This housing carries the turning table of an air-driven swivel and holds its end stops. Datum: swing axis and customer's mounting face, z = 0, positive toward the drive.

- Bearing pair: 37 mm outside, z = −7 to 7. Touch only its outer ring, from 29.3 mm.
- Bearing retainer: ends at z = −5.6; four M3 screws on a 44 mm circle at 45°.
- Turning lever: 33 mm across to z = 15, then 44 mm to z = 26.
- Two M6 stop screws from −y, at x = ±19, z = 22.5; 1.8 kN each.
- Drive unit on the rear face, z = 34: 48 mm spigot, 4 mm long; M4 screws at (±25, ±16); 4 mm dowel at (16, 25).
- Customer: 53.5 mm pilot bore, M6 on a 48 mm square, M6 cross bolts 43 mm apart both ways, 4 mm pins at z = 4 and 24 on three sides.

Within 65 mm square. 1,500 a year.

The outline is the same along the whole length, so I buy it as a 6063-T6 extrusion: 59 mm square with 4 mm corners and shallow reliefs on the three pin sides. It is sawn, turned at both ends to 39 mm, drilled and anodised.

The 37 mm seat is 12 mm deep, so 2 mm of the bearing pair stands out for the retainer to grip. Behind it a 34.5 mm throat touches only the outer ring and clears the lever's neck by 0.75 mm. A 46 mm pocket clears the lever by 1 mm.

The cross holes are 6.6 mm, at z = 10. They leave about 0.9 mm of wall to seat and throat, the thinnest spot in the part. The front M6 threads stop at 7 mm, where a cross bolt begins.

Each stop screw has about 16 mm of thread in the wall beside the pocket, ample for 1.8 kN. A 48 mm register centres the drive, and the dowel sets its angle.

CAD program (build123d, mm):

```python
"""Body C."""

import math
from build123d import *

EDGE, LEAD_IN, COUNTERSINK = 0.3, 0.5, 0.2  # broken edges, the mouths of seats, the mouths of threads
DOWEL_PRESS = 0.02
SCREW_M = 4
SMALL_M = 3
PITCH = {2: 0.4, 3: 0.5, 4: 0.7, 5: 0.8, 6: 1.0}  # ISO 261 coarse threads
DRILL_POINT = 140
TABLE_BEARING_D = 37
TABLE_BEARING_W = 7
DOWEL_D = 4
DOWEL_IN = 7
REAMING, REAMER_ROOM = 0.2, 0.7  # a reamed hole is drilled so much smaller and deeper
TABLE_T = 10
PIN_W, PIN_SLOT_L = 4, 6  # for locating pins, 4 H9
SHOULDER_Z = 15
RING_GAP = 0.6  # lets lever and retainer clamp a matched pair that is up to 0.5 under its width (ISO 492)
TABLE_GAP = 0.5
RETAINER_T = 5.9
LIP_D = 34.5  # bears on the outer ring only
BUTTON_PCD = 44
BUTTON_DEPTH = 7
BLOCK, BLOCK_CORNER, BLOCK_H = 59, 4, 34
COLLAR_D, COLLAR_H = 53.5, 5  # 53.5 h9
MOUNT_M, MOUNT_SQUARE, MOUNT_DEPTH = 6, 48, 7
CROSS_D, CROSS_PITCH, CROSS_Z = 6.6, 43, 10  # for M6 bolts
BOLT_M = 6
BOLT_PITCH = 38
BOLT_Z = 22.5
RELIEF_W, RELIEF_FLOOR_W, RELIEF_DEPTH = 30, 26, 0.75  # on the three pin sides
PIN_HOLE_Z, PIN_HOLE_DEPTH, PIN_SLOT_Z, PIN_SLOT_DEPTH = 4, 4, 24, 3
POCKET_D, POCKET_Z, SPIGOT_D, SPIGOT_H = 46, 14.5, 48, 4
JOIN_X = 25
JOIN_Y = 16
JOIN_DEPTH = 7.5
JOIN_DOWEL = (16, 25)
LUG_W = 9
Z_RETAINER = TABLE_T + TABLE_GAP
Z_C = Z_RETAINER + RETAINER_T + RING_GAP + COLLAR_H
Z_LEVER = SHOULDER_Z + 2 * TABLE_BEARING_W


def polar(diameter, angles):
    return [(diameter / 2 * math.cos(math.radians(a)), diameter / 2 * math.sin(math.radians(a))) for a in angles]


def corners(x, y):
    return [(x, y), (-x, y), (-x, -y), (x, -y)]


DIAGONALS = (45, 135, 225, 315)
BUTTON_SCREWS = polar(BUTTON_PCD, DIAGONALS)
MOUNT_HOLES = corners(MOUNT_SQUARE / 2, MOUNT_SQUARE / 2)
JOIN_SCREWS = corners(JOIN_X, JOIN_Y)
PLAIN_SIDES = (0, 90, 180)
BOLT_THREAD_DEPTH = BLOCK / 2 - LUG_W / 2 + 2
ROUND = "round"
BODY_C_SECTION = {
    "collar edge": (COLLAR_D / 2, -COLLAR_H, EDGE),
    "collar root": (COLLAR_D / 2, 0),
    "front corner": (BLOCK, 0),
    "rear corner": (BLOCK, BLOCK_H),
    "register mouth": (SPIGOT_D / 2, BLOCK_H, EDGE),
    "register corner": (SPIGOT_D / 2, BLOCK_H - SPIGOT_H - EDGE),
    "pocket mouth": (POCKET_D / 2, BLOCK_H - SPIGOT_H - EDGE),
    "pocket corner": (POCKET_D / 2, POCKET_Z),
    "throat rear": (LIP_D / 2, POCKET_Z, 1),
    "throat front": (LIP_D / 2, Z_LEVER - Z_C),
    "seat corner": (TABLE_BEARING_D / 2, Z_LEVER - Z_C),
    "seat mouth": (TABLE_BEARING_D / 2, -COLLAR_H, LEAD_IN),
}


def chamfered(section):
    """Each corner's name with its point, or with the two ends of its chamfer or round."""
    spots = list(section.values())
    points = {}
    for k, (name, (r, z, *size)) in enumerate(section.items()):
        points[name] = [(r, z)]
        if size:
            ways = [Vector(n[0] - r, n[1] - z).normalized() * size[0] for n in (spots[k - 1], spots[(k + 1) % len(spots)])]
            points[name] = [(r + way.X, z + way.Y) for way in ways]
    return points


def outline(section):
    ends = chamfered(section)
    return [point for name, corner in section.items() for point in ([corner[:3]] if ROUND in corner else ends[name])]


def drill_depth(size, depth):
    """How deep the tap drill goes under a thread of that depth."""
    return depth + 2 * PITCH[size]


def point_length(diameter):
    return diameter / 2 / math.tan(math.radians(DRILL_POINT / 2))


class Revolved(BasePartObject):
    """A half section of (radius, z) points, turned about z. A third number rounds that corner."""

    def __init__(self, points, mode=Mode.ADD):
        face = Face(Wire.make_polygon([(r, 0, z) for r, z, *_ in points]))
        for r, z, radius in (point for point in points if len(point) == 3):
            face = face.fillet_2d(radius, [face.vertices().sort_by_distance((r, 0, z))[0]])
        super().__init__(Solid.revolve(face, 360, Axis.Z), mode=mode)


class TappedHole(Revolved):
    """A countersunk thread that runs down from its place; a blind one ends in the tap drill's point."""

    def __init__(self, size, depth, through=False):
        r, core, floor = size / 2, (size - PITCH[size]) / 2, drill_depth(size, depth)
        end = [(0, -depth)] if through else [(core, -depth), (core, -floor), (0, -floor - point_length(2 * core))]
        super().__init__([(0, 0), (r + COUNTERSINK, 0), (r, -COUNTERSINK), (r, -depth), *end], Mode.SUBTRACT)


class CrossHole(Revolved):
    """A through hole with both mouths countersunk."""

    def __init__(self, diameter, length):
        r, mouth = diameter / 2, diameter / 2 + COUNTERSINK
        super().__init__([(0, 0), (mouth, 0), (r, -COUNTERSINK), (r, COUNTERSINK - length), (mouth, -length), (0, -length)], Mode.SUBTRACT)


class ReamedHole(Revolved):
    """A reamed hole with its lead-in; a blind one has the drilled hole under it."""

    def __init__(self, diameter, depth, through=False):
        r, core, floor = diameter / 2, (round(diameter, 1) - REAMING) / 2, depth + REAMER_ROOM
        end = [(0, -depth)] if through else [(core, -depth), (core, -floor), (0, -floor - point_length(2 * core))]
        super().__init__([(0, 0), (r + COUNTERSINK, 0), (r, -COUNTERSINK), (r, -depth), *end], Mode.SUBTRACT)


def front(z):
    """A face that looks toward the table."""
    return Plane((0, 0, z), x_dir=(1, 0, 0), z_dir=(0, 0, -1))


def side(angle, distance):
    """An upright face that looks outward at that angle; its y is the piece's z."""
    (x, y), = polar(2, [angle])
    return Plane((x * distance, y * distance, 0), x_dir=(-y, x, 0), z_dir=(x, y, 0))


def block_outline():
    """The extruded section of body C."""
    half, flat, floor = BLOCK / 2, BLOCK / 2 - BLOCK_CORNER, BLOCK / 2 - RELIEF_DEPTH
    relief = [(half, -RELIEF_W / 2), (floor, -RELIEF_FLOOR_W / 2), (floor, RELIEF_FLOOR_W / 2), (half, RELIEF_W / 2)]
    points = []
    for angle in (*PLAIN_SIDES, 270):
        edge = [(half, -flat), *(relief if angle in PLAIN_SIDES else []), (half, flat)]
        points += [Vector(point).rotate(Axis.Z, angle) for point in edge]
    return [(point.X, point.Y) for point in points]


with BuildPart() as body:
    with BuildSketch(Plane.XY.offset(-COLLAR_H)):
        Polygon(*block_outline(), align=None)
    extrude(amount=COLLAR_H + BLOCK_H)
    Revolved(outline(BODY_C_SECTION), Mode.INTERSECT)
    with Locations(front(0)), Locations(*MOUNT_HOLES):
        TappedHole(MOUNT_M, MOUNT_DEPTH)
    with Locations(front(-COLLAR_H)), Locations(*BUTTON_SCREWS):
        TappedHole(SMALL_M, BUTTON_DEPTH)
    with Locations(Plane.XY.offset(BLOCK_H)):
        with Locations(*JOIN_SCREWS):
            TappedHole(SCREW_M, JOIN_DEPTH)
        with Locations(JOIN_DOWEL):
            ReamedHole(DOWEL_D - DOWEL_PRESS, DOWEL_IN)
    with Locations(side(0, BLOCK / 2), side(-90, BLOCK / 2)), Locations((0, CROSS_Z)), GridLocations(CROSS_PITCH, 0, 2, 1):
        CrossHole(CROSS_D, BLOCK)
    with Locations(side(-90, BLOCK / 2)), Locations((0, BOLT_Z)), GridLocations(BOLT_PITCH, 0, 2, 1):
        TappedHole(BOLT_M, BOLT_THREAD_DEPTH)
    floors = [side(angle, BLOCK / 2 - RELIEF_DEPTH) for angle in PLAIN_SIDES]
    with Locations(*floors), Locations((0, PIN_HOLE_Z)):
        ReamedHole(PIN_W, PIN_HOLE_DEPTH)
    with BuildSketch(*floors):
        with Locations((0, PIN_SLOT_Z)):
            SlotOverall(PIN_SLOT_L, PIN_W, rotation=90)
    extrude(amount=-PIN_SLOT_DEPTH, mode=Mode.SUBTRACT)

result = body.part
```
